Design the right-hand upright of a machine's hinged hood. Datum: inner face, front face, lower end. It runs 677 mm up, level with the underside of the cabinet's top plate. The plate is notched over the hood to 40 mm behind the front face, so that the upper end can swing up into the notch.

- Hinge: a plain bearing, 12 mm outside and 25 long, 14.7 mm behind the front face and 663 up; load 150 N. The fixed post stands 30 mm out from the inner face, with a 4.8 mm spacer between.
- A fixed 2 mm panel enters 5.5 mm, its front 8 mm back.
- A sliding shutter runs in a felt channel, 6 wide and 10 deep, centred 22 mm back.
- A buffer stops the closed hood 28 mm back.
- M4 screws: front, 15 mm out, at 418 and 657 up; rear, 17.5 out, at 512 and 548; lower end, 15 out, at 7 and 21 back.
- A cross bar's M3 screw enters from outside, 5 back and 642 up.

100 a year.

Panel and shutter both need straight grooves, and a profile brings them without milling. I saw it from 6063, 25 x 28 mm in section. The 25 mm follow from the post and its spacer, the 28 mm from the buffer.

The panel's groove is 2.6 mm wide and 6 deep, which leaves room for paint and adhesive on a 2 mm sheet. The felt's groove is 6 x 10 mm. Both open to the inner face, so the outer 15 mm stays solid for the M4 threads.

The hinge bore goes right through. The grooves cut into it over the inner 10 mm, but the outer 15 mm hold the bearing all round, with at least 7 mm of metal behind and above, which is ample for 150 N. The M3 hole is countersunk on the outside, so that no head stands out into the 5 mm gap to the post. Holes are drilled and tapped in a jig, and the hinge bore is reamed to 12 H7 for the bearing's press fit. Then the piece is powder coated, with the bore and the threads plugged.

CAD program (CadQuery, mm):

```python
"""Right stile."""

import cadquery as cq

CLEAR = {2: 2.4, 2.5: 2.9, 3: 3.4, 4: 4.5, 5: 5.5, 6: 6.6, 8: 9, 10: 11}
POST_TOP = 1627
HOOD_X = 492
HOOD_Y = -6
HOOD_LOW = 940
STILE_W, STILE_D, STILE_FOOT = 25, 28, 10
STILE_X, STILE_Z = HOOD_X - STILE_W, HOOD_LOW + STILE_FOOT
HOOD_SCREWS = [(482, z) for z in (1368, 1607)]
MID_Y = 2
MID_GROOVE = 2.6
SHUTTER_Y = 15
HOOD_BAR_Z = 1596
PIVOT, PIVOT_BORE = (8.7, 1613), 12  # y, z
STRUT_Z = (1200, 1480)


def make_right_stile():
    """x = 0 is its inner face, y = -6 its front face and z = 0 its lower end; one groove takes the fixed panel and one the shutter's felt."""
    length, back = POST_TOP - STILE_Z, HOOD_Y + STILE_D
    corners = [(0, HOOD_Y), (STILE_W, HOOD_Y), (STILE_W, back), (0, back), (0, SHUTTER_Y + 4), (10, SHUTTER_Y + 4), (10, SHUTTER_Y - 2), (0, SHUTTER_Y - 2),
               (0, MID_Y + MID_GROOVE), (6, MID_Y + MID_GROOVE), (6, MID_Y), (0, MID_Y)]
    outer = cq.Workplane("YZ", origin=(STILE_W, 0, 0))
    front = cq.Workplane("XZ", origin=(0, HOOD_Y, 0))
    rear = cq.Workplane("ZX", origin=(0, back, 0))  # local x, y = z, x
    bottom = cq.Workplane(cq.Plane(origin=(0, 0, 0), xDir=(0, 1, 0), normal=(0, 0, -1)))  # local x, y = y, x

    return (
        cq.Workplane("XY")
        .polyline(corners).close()
        .extrude(length)
        .edges("|Z and >X").fillet(1.5)
        .copyWorkplane(outer)
        .pushPoints([(PIVOT[0], PIVOT[1] - STILE_Z)])
        .hole(PIVOT_BORE, STILE_W)
        # countersunk for an M3 ISO 10642 screw
        .copyWorkplane(outer)
        .pushPoints([(HOOD_Y + 5, HOOD_BAR_Z - 4 - STILE_Z)])
        .cskHole(CLEAR[3], 2 * 1.12 * 3, 90, STILE_W)
        .copyWorkplane(front)
        .pushPoints([(x - STILE_X, z - STILE_Z) for x, z in HOOD_SCREWS])
        .hole(4, 8)
        .copyWorkplane(rear)
        .pushPoints([(STRUT_Z[1] + z - STILE_Z, 17.5) for z in (-18, 18)])
        .hole(4, 13)
        .copyWorkplane(bottom)
        .pushPoints([(HOOD_Y + y, 15) for y in (7, STILE_D - 7)])
        .hole(4, 14)
    )


result = make_right_stile()
```
